A prosthetic hand turns at the wrist on this hub; 800 a year. Heights are from the coupling's lower face, on its axis.

Below: a crown with a 20 mm bore from 2.3 to 6.9 and a 24 mm recess under it. The hub turns there and must not pull out under 123 N, either straight up or, with the arm level, sideways at height 146. Through the middle goes a socket, 13.9 mm across and 11 long, with a 16.9 × 1.2 mm flange at height 0; its leads leave upward.

Six M4 × 6 spring plungers press down from height 7 on a 12.1 mm radius. A lug, radius 15.1 to 16.85, passes all round up to height 8.85. A loose key, 2 mm wide, 20° long, at radius 15.9, reaches 11.9; the hub pushes its ends after 20° either way from 147°.

Above: the base at 14.5, with a 48 mm recess and six M2 threads on radius 21.6; and a 22 mm motor end at 13.3, centred at (7.3, -5). A ring of 35.52 mm bore, 2.5 high, is pressed on from below; its three lugs, out to radius 21, bear on the rim of the forearm's coupling at 9.5.

Nearly every surface is round about one axis, so the hub is turned from 7075-T6, with tube and flange in one chucking so that they run true. It is anodised.

The tube is 19.96 mm, to run in the crown's 20 mm bore. A 19.2 mm groove, inside the crown's recess, takes a snap ring against the pull. The sideways load is the harder one: 123 N × 0.137 m = 17 N m tips the hub over the line between two of the ring's lugs, about 20 mm from the far side of the groove, and so pulls on the snap ring with some 850 N. If only a third of the groove's side bears that, 7.8 mm², the pressure is about 110 MPa; 7075-T6 yields near 500. The socket sits in a 14 mm bore with its flange sunk, and an 18 mm room above it lets the leads turn away.

A groove 2 mm deep in the underside clears the passing lug. Its outer wall is only 0.75 mm thick. Over 60° a narrower pocket goes 3 mm deeper: the 20° key floats in it, and its ends do the pushing.

The 35.6 mm band takes the pressed ring. The flange, 47.96 mm, centres in the base; its six screws are countersunk from below. A 23 mm pocket in the top clears the motor by 0.4 mm. The plungers' threads go right through, so they are set from above. Three more 2 mm holes lie in the flange.

CAD program (build123d, mm):

```python
"""Wrist hub. It turns in the crown. The race's drive lug runs in the groove in its underside, and the ends of the deeper pocket push the stop key."""

import math
from build123d import *

RUN = 0.04  # off a shaft that turns in its bore
END_PLAY = 0.1
LEAD_IN = 0.3
THUMB_AXLE = (-20, 94.5)
DRIVE_Y = -5  # the motor's axis
MODULE = 0.8
SECTOR_TEETH = 78
PINION_TEETH = 10
MESH_ANGLE = -8.5 * 360 / SECTOR_TEETH
CENTRES = MODULE * (SECTOR_TEETH + PINION_TEETH) / 2
SHAFT = (THUMB_AXLE[0] + CENTRES * math.cos(math.radians(MESH_ANGLE)), THUMB_AXLE[1] + CENTRES * math.sin(math.radians(MESH_ANGLE)))
BASE_Z = 14.5
HUB_FLANGE_D, HUB_FLANGE_Z, HUB_BAND_D, HUB_TUBE_D, HUB_SCREW_R, HUB_SCREWS, HUB_HOLES, HUB_HOLE_D = 48, 12, 35.6, 20, 21.6, 6, 3, 2
HUB_ROOM, MOTOR_POCKET = (18, 9), (23, 12.9)  # diameter, floor
BALLS = 20
BALL_PHASE = 13
CROWN_BOSS_H = 6.9
CROWN_RECESS_H = 2.3
DETENTS = 6
DETENT_R = 12.1
PLUNGER = (4, 6)
DIMPLES = 36
CORNER_R = 0.8
CLICK, OVERRUN = 360 / DIMPLES, 0.5  # each stop lies so far past its click
WRIST_RANGE = (-180 - OVERRUN, 180 - OVERRUN)
RACE_TURN = CLICK + OVERRUN
DRIVE_LUG_AT, DRIVE_LUG_ARC, DRIVE_LUG_H = BALL_PHASE - RACE_TURN - 2 * 360 / BALLS, 20, 2
KEY_R, KEY_W, KEY_H, KEY_ARC, KEY_PLAY, LUG_WAY_W = 15.9, 2, 5, 20, 0.2, 2.3
KEY_AT, KEY_FLOAT = DRIVE_LUG_AT - WRIST_RANGE[0], (DRIVE_LUG_ARC + KEY_ARC) / 2
CIRCLIP = (19.2, 22.7, 1.2)  # snap ring SW 20: groove, outside, thickness
SOCKET_D = 14
SOCKET_FLANGE = (17, 1.2)
ON_FLOOR = (Align.CENTER, Align.CENTER, Align.MIN)


def polar(radius, degrees, centre=(0, 0)):
    return (centre[0] + radius * math.cos(math.radians(degrees)), centre[1] + radius * math.sin(math.radians(degrees)))


def bearing_of(point, origin):
    return math.degrees(math.atan2(point[1] - origin[1], point[0] - origin[0]))


def upright(z, turn=0):
    """On the motor's axis."""
    return Pos(SHAFT[0], DRIVE_Y, z) * Rot(0, 0, turn)


def chamfered(profile):
    """The points of a turned profile whose corners are (radius, z), or (radius, z, chamfer)."""
    points = []
    for before, corner, after in zip(profile[-1:] + profile, profile, profile[1:] + profile[:1]):
        points += [polar(corner[2], bearing_of(p, corner), corner) for p in (before, after)] if len(corner) > 2 and corner[2] else [corner[:2]]
    return points


def turned(profile):
    with BuildPart() as part:
        with BuildSketch(Plane.XZ):
            Polygon(*chamfered(profile), align=None)
        revolve(axis=Axis.Z)
    return part.part


def tube(bore, outside, length):
    return turned([(bore / 2, 0), (outside / 2, 0), (outside / 2, length), (bore / 2, length)])


def bored(d, length, mouths=(0, 1), lead_in=LEAD_IN):
    """What a hole from z = 0 to length takes away, with a lead-in at the mouths named."""
    r = d / 2
    low = [(r + lead_in, 0), (r, lead_in)] if 0 in mouths else [(r, 0)]
    high = [(r, length - lead_in), (r + lead_in, length)] if 1 in mouths else [(r, length)]
    return turned([(0, 0), *low, *high, (0, length)])


def countersunk(d, head, length):
    """A hole from z = 0 to length with a 90 degree countersink at the top."""
    return bored(d, length, (1,), (head - d) / 2)


def arc_block(radius, width, middle, sweep, corner=0):
    """A piece of a ring, with radial ends."""
    with BuildSketch() as sketch:
        Circle(radius + width / 2)
        Circle(radius - width / 2, mode=Mode.SUBTRACT)
        Polygon((0, 0), *(polar(2 * radius, middle + share * sweep) for share in (-0.5, 0, 0.5)), align=None, mode=Mode.INTERSECT)
        if corner:
            fillet(sketch.edges().filter_by(GeomType.LINE).vertices(), corner)
    return sketch.sketch


HUB_SCREW_PLACES = [polar(HUB_SCREW_R, 360 * k / HUB_SCREWS) for k in range(HUB_SCREWS)]
M2_HEAD_D = 3.8  # ISO 14581
HUB_UNDERSIDE = CROWN_BOSS_H + END_PLAY
DETENT_PLACES = [polar(DETENT_R, 360 * k / DETENTS) for k in range(DETENTS)]
HUB_HOLE_PLACES = [polar(HUB_SCREW_R, 90 + 360 * k / HUB_HOLES) for k in range(HUB_HOLES)]
GROOVE = (CROWN_RECESS_H - CIRCLIP[2] - 0.1, CROWN_RECESS_H)
TUBE_R, HUB_FLANGE_R = (HUB_TUBE_D - RUN) / 2, (HUB_FLANGE_D - RUN) / 2
WRIST_HUB = [(SOCKET_FLANGE[0] / 2, 0), (TUBE_R, 0, LEAD_IN), (TUBE_R, GROOVE[0]), (CIRCLIP[0] / 2, GROOVE[0]), (CIRCLIP[0] / 2, GROOVE[1]), (TUBE_R, GROOVE[1]), (TUBE_R, HUB_UNDERSIDE),
             (HUB_BAND_D / 2, HUB_UNDERSIDE, 0.1), (HUB_BAND_D / 2, HUB_FLANGE_Z), (HUB_FLANGE_R, HUB_FLANGE_Z, LEAD_IN), (HUB_FLANGE_R, BASE_Z, LEAD_IN),
             (HUB_ROOM[0] / 2, BASE_Z, LEAD_IN), (HUB_ROOM[0] / 2, HUB_ROOM[1]), (SOCKET_D / 2, HUB_ROOM[1]), (SOCKET_D / 2, SOCKET_FLANGE[1]), (SOCKET_FLANGE[0] / 2, SOCKET_FLANGE[1])]
LUG_WAY, LUG_WAY_TOP, KEY_POCKET_TOP = (2 * KEY_R - LUG_WAY_W, 2 * KEY_R + LUG_WAY_W), HUB_UNDERSIDE + DRIVE_LUG_H, HUB_UNDERSIDE + KEY_H


def key_pocket():
    return arc_block(KEY_R, KEY_W + KEY_PLAY, KEY_AT, KEY_ARC + 2 * KEY_FLOAT, CORNER_R)


with BuildPart() as part:
    add(turned(WRIST_HUB))
    with Locations((0, 0, HUB_UNDERSIDE)):
        add(tube(*LUG_WAY, DRIVE_LUG_H), mode=Mode.SUBTRACT)
    extrude(Pos(0, 0, LUG_WAY_TOP) * key_pocket(), KEY_POCKET_TOP - LUG_WAY_TOP, dir=(0, 0, 1), mode=Mode.SUBTRACT)
    with Locations(upright(MOTOR_POCKET[1])):
        Cylinder(MOTOR_POCKET[0] / 2, BASE_Z, align=ON_FLOOR, mode=Mode.SUBTRACT)
    with Locations(*(Pos(*p, BASE_Z) * Rot(180, 0, 0) for p in HUB_SCREW_PLACES)):
        add(countersunk(2.2, M2_HEAD_D, BASE_Z - HUB_FLANGE_Z), mode=Mode.SUBTRACT)
    with Locations(*HUB_HOLE_PLACES):
        Hole(HUB_HOLE_D / 2)
    with Locations(*DETENT_PLACES):
        Hole(PLUNGER[0] / 2)

result = part.part
```
